Four TO-220 transistors on a motor driver need cooling; one driver is built a year.

Origin: the centre of the board's upper face, x lengthwise, z up. The tabs, insulated by pads, face you in the plane x = −11. Their M3 screw holes are at y = ±5.5 and ±16.5, all at z = 19. The board offers 3.2 mm holes at (−6, 0) and (37, 5), screwed from below.

Parts up to 5 mm high fill the board from x = 0 to 32, y = −12 to 22, and must stay covered but untouched. A switch block occupies x = 27 to 39, y = −24.3 to −14.7. Stay short of x = 45 and below z = 40.

Together the transistors give off 3 W for long periods and 10 W for two seconds. Still air, up to 40 °C, with some dust. Aim for under 90 °C.

The sink has to be a wall for the transistors and a bridge over the small parts. One block of 6061-T6, milled from both sides, does both without a joint in the heat's path.

The wall is 10 mm thick, 44 mm wide and 29 mm high, with four M3 threads. Behind it a 9 mm slab crosses the board 6 mm up and lands on a foot at x = 33 to 41. The slab stops at y = −12, clear of the switch.

Nine fins, 1.4 mm thick and 14 mm high, stand on the slab with 3.3 mm gaps. Without the underside, about 140 cm² meets the air. At 6 W/m²K, low because the gaps are narrow, 3 W warm it by some 36 K, to 76 °C; that is to be tested. The two-second peak brings 20 J into 90 g of metal, which is only a quarter of a degree.

Black anodising helps it radiate.

CAD program (CadQuery, mm):

```python
"""Heat sink. In the driver's coordinates: the transistors are screwed to its end wall, and it spans the small parts."""

import cadquery as cq

FET_Y = (-16.5, -5.5, 5.5, 16.5)
TAB_HOLE_Z = 19
SINK_X, SINK_Y, SINK_H, SINK_BASE, SINK_WALL, SINK_FOOT, FINS, FIN_T = (-11, 41), (-12, 22), 29, 15, 10, 8, 9, 1.4
SINK_SCREWS = [(SINK_X[0] + SINK_WALL / 2, 0), (SINK_X[1] - SINK_FOOT / 2, 5)]
PITCH = {2: 0.4, 3: 0.5, 4: 0.7, 5: 0.8, 6: 1}
POINT = 0.3  # a drill's point, in diameters


def tapped(screw, thread):
    """A blind tapped hole, up from the origin. Threads are plain, at their major diameter; it ends in the drill's point."""
    d = screw - PITCH[screw]
    depth = thread + 2.5 * PITCH[screw]
    return (
        cq.Workplane("XZ")
        .polyline([(0, 0), (screw / 2, 0), (screw / 2, thread), (d / 2, thread), (d / 2, depth), (0, depth + POINT * d)])
        .close()
        .revolve(360, (0, 0), (0, 1))
    )


SINK_ROOM = (SINK_X[0] + SINK_WALL, SINK_X[1] - SINK_FOOT, 6)
FIN_PITCH = (SINK_X[1] - SINK_ROOM[0]) / FINS
FIN_GAP = FIN_PITCH - FIN_T
FIN_GAPS = [(SINK_ROOM[0] + k * FIN_PITCH + FIN_GAP / 2, 0) for k in range(FINS)]
SINK_EDGE = [(SINK_X[0], -SINK_Y[1]), (SINK_ROOM[0], -SINK_Y[1]), (SINK_ROOM[0], SINK_Y[0]), (SINK_X[1], SINK_Y[0]), (SINK_X[1], SINK_Y[1]), (SINK_X[0], SINK_Y[1])]

sink = (
    cq.Workplane("XY")
    .polyline(SINK_EDGE)
    .close()
    .extrude(SINK_H)
    .edges(cq.selectors.NearestToPointSelector((SINK_ROOM[0], SINK_Y[0], SINK_H / 2)))
    .fillet(6.5)
)

room = (
    cq.Workplane("XY")
    .center((SINK_ROOM[0] + SINK_ROOM[1]) / 2, 0)
    .rect(SINK_ROOM[1] - SINK_ROOM[0], 2 * SINK_Y[1])
    .extrude(SINK_ROOM[2])
)
gaps = (
    cq.Workplane("XY", origin=(0, 0, SINK_BASE))
    .pushPoints(FIN_GAPS)
    .rect(FIN_GAP, 2 * SINK_Y[1])
    .extrude(SINK_H - SINK_BASE)
)
sink = sink.cut(room).cut(gaps)

sink_hole = tapped(3, 7.5)
for x, y in SINK_SCREWS:
    sink = sink.cut(sink_hole.translate((x, y, 0)))

wall_hole = tapped(3, 6.5).rotate((0, 0, 0), (0, 1, 0), 90)
for y in FET_Y:
    sink = sink.cut(wall_hole.translate((SINK_X[0], y, TAB_HOLE_Z)))

result = sink
```
